- Job: it hangs under the nose of a moving simulator cockpit and alone holds it fore, aft and sideways, while a guided ball joint at its foot slides up and down.
- Datum: the ball's centre. The ball is 16 mm wide with a 20 mm bore, pressed on, and must be kept from sliding off downward.
- Top: the flat underside of a steel socket, 196 mm above the datum and 48 mm across. It has a 26 mm bore, 21 mm deep, with a 1 mm chamfer, then a 17 mm hole through to the top, 50 mm above that underside.
- It leans up to 9° in a 90 mm bore, whose rim then stands about 110 mm above the ball.
- Load: up to 2,250 N across at the ball, from any side and reversing, for the machine's life. If it breaks, the cockpit is loose.
- Indoors, greased at the foot. 60 a year.

The load reverses for years and nothing backs this piece up, so I allow no weld. It is turned from one bar of 42CrMo4, bought quenched and tempered.

The shaft is 25 mm. At 143 mm above the ball the load makes 322 N m, or 210 MPa. From there it swells to a 44 mm collar, with two 5 mm gussets left standing as the flanks between them are milled away. I estimate about 300 MPa at their tips, against a fatigue limit near 380; that needs testing.

A 26 mm spigot centres it in the socket, and an M16 screw from above pulls the collar up with 75 kN. The joint would open at 75 kN × 7.7 mm = 580 N m, and the load makes 441.

The foot is ground to 20 mm for the ball, with a groove below it for a circlip.

The model, in build123d:

```python
"""Post. It alone holds the cockpit fore and aft, so it has no weld: its gussets are milled from the solid, and one screw at 190 N m draws its collar to the socket with 75 kN.
The peak load, 2250 N across at the ball, is 210 MPa in the bar and about 300 at the gussets' tips, under the 380 that it bears for good. The collar then bears 440 N m, and would lift at 580."""

import math
from typing import NamedTuple
from build123d import *

SMALL_TUBE = 40
NOSE_Z = 102
POST_D, POST_JOURNAL, POST_END = 25, 20, -13
GUSSET_T, GUSSET_FILLET, GUSSET_FROM, GUSSET_TIP = 5, 3, 143, (33, 151)  # heights from the ball; the tip is (across both gussets, height)
COLLAR_D, COLLAR_H, POST_SPIGOT, POST_SPIGOT_L, POST_TAPPED = 44, 6, 26, 20, 24
SOCKET_L = 50
FLOOR_Z = 363
FLOOR_BOTTOM = FLOOR_Z - SMALL_TUBE / 2
UNDER_Z = FLOOR_BOTTOM - SMALL_TUBE / 2
UP, DOWN, RIGHT, LEFT, FRONT, REAR = (Vector(v) for v in ((0, 0, 1), (0, 0, -1), (1, 0, 0), (-1, 0, 0), (0, 1, 0), (0, -1, 0)))
PITCH = {3: 0.5, 4: 0.7, 5: 0.8, 6: 1, 8: 1.25, 10: 1.5, 12: 1.75, 16: 2}


def sin(angle):
    return math.sin(math.radians(angle))


def tan(angle):
    return math.tan(math.radians(angle))


def rounded_edges(points, radii, closed):
    """Lines through the points, with an arc of its radius in each corner."""
    corners = []
    for k, (p, r) in enumerate(zip(points, radii)):
        if not r:
            corners.append((p, None, p))
            continue
        a, b = (points[k - 1] - p).normalized(), (points[(k + 1) % len(points)] - p).normalized()
        half = a.get_angle(b) / 2
        corners.append((p + a * r / tan(half), p + (a + b).normalized() * r * (1 / sin(half) - 1), p + b * r / tan(half)))
    edges = []
    for k, (start, middle, end) in enumerate(corners):
        if middle is not None:
            edges.append(Edge.make_three_point_arc(start, middle, end))
        following = corners[(k + 1) % len(corners)][0]
        if (closed or k < len(corners) - 1) and (following - end).length > 1e-6:
            edges.append(Edge.make_line(end, following))
    return edges


def outline(*corners):
    """A face from corners (x, y) or (x, y, radius)."""
    face = Face(Wire(rounded_edges([Vector(c[0], c[1]) for c in corners], [c[2] if len(c) > 2 else 0 for c in corners], True)))
    return face if face.normal_at().Z > 0 else -face


class Bore(NamedTuple):
    """A drilled hole. With a thread, d is its size; a blind thread is drilled three pitches deeper. takes names what is set in it."""
    at: tuple
    along: tuple
    d: float
    depth: float
    pitch: float = 0
    blind: bool = False
    countersink: float = 0
    takes: str = ""


def tapped(at, along, d, depth, blind=False):
    return Bore(at, along, d, depth, PITCH[d], blind)


def drill(bores):
    """Takes the holes out of the part that is being built."""
    tools = []
    for b in bores:
        tools.append(Solid.make_cylinder(b.d / 2, b.depth + 1, Plane(Vector(b.at) - Vector(b.along), z_dir=b.along)))
        if b.blind:
            tools[-1] += Solid.make_cylinder((b.d - b.pitch) / 2, b.depth + 3 * b.pitch, Plane(b.at, z_dir=b.along))
        if b.countersink:
            tools[-1] += Solid.make_cone(b.countersink / 2 + 0.5, 0, b.countersink / 2 + 0.5, Plane(Vector(b.at) - Vector(b.along) * 0.5, z_dir=b.along))
    add(tools, mode=Mode.SUBTRACT)


def spin(outside, inside=(), mode=Mode.ADD):
    """Revolves a section about z; both profiles are (diameter, height) from the bottom up."""
    inside = inside or [(0, outside[0][1]), (0, outside[-1][1])]
    revolve(Plane.XZ * outline(*[(d / 2, z) for d, z in (*outside, *inside[::-1])]), Axis.Z, mode=mode)


def peg(at, along, d, length, mode=Mode.ADD):
    add(Solid.make_cylinder(d / 2, length, Plane(at, z_dir=along)), mode=mode)


POST_SEAT, SOCKET_Z = POST_JOURNAL + 0.03, UNDER_Z - SOCKET_L / 2  # the seat is for the bore of a GE20 bearing
COLLAR_TOP = SOCKET_Z - NOSE_Z
COLLAR_AT, POST_TOP = COLLAR_TOP - COLLAR_H, COLLAR_TOP + POST_SPIGOT_L
POST_OUTSIDE = [(19, POST_END), (POST_SEAT, POST_END + 0.5), (POST_SEAT, -9.3), (19, -9.3), (19, -8), (POST_SEAT, -8), (POST_SEAT, 8), (22.6, 8), (POST_D, 14), (POST_D, GUSSET_FROM), GUSSET_TIP,
                (COLLAR_D, COLLAR_AT), (COLLAR_D, COLLAR_TOP), (POST_SPIGOT - 0.1, COLLAR_TOP), (POST_SPIGOT - 0.1, POST_TOP - 1), (POST_SPIGOT - 2, POST_TOP)]
POST_CORE = [(POST_D + 0.1, GUSSET_FROM), (28, 168), (33, 180), (COLLAR_D + 1.1, COLLAR_AT + 1)]  # between the gussets it swells to the collar


def post_section(d):
    with BuildSketch() as section:
        Circle(d / 2)
        Rectangle(COLLAR_D + 12, GUSSET_T)
        fillet([v for v in section.vertices() if abs(Vector(v).length - d / 2) < 0.01], GUSSET_FILLET)
    return section.sketch.face()


low, high = POST_CORE[0][1], POST_CORE[-1][1]
with BuildPart() as flanks:
    peg((0, 0, low), UP, COLLAR_D + 10, high - low)
    loft([Plane.XY.offset(z) * post_section(d) for d, z in POST_CORE], ruled=True, mode=Mode.SUBTRACT)
with BuildPart() as part:
    spin(POST_OUTSIDE)
    add(flanks.part, mode=Mode.SUBTRACT)
    drill([tapped((0, 0, POST_TOP), DOWN, 16, POST_TAPPED, True)])

result = part.part
```
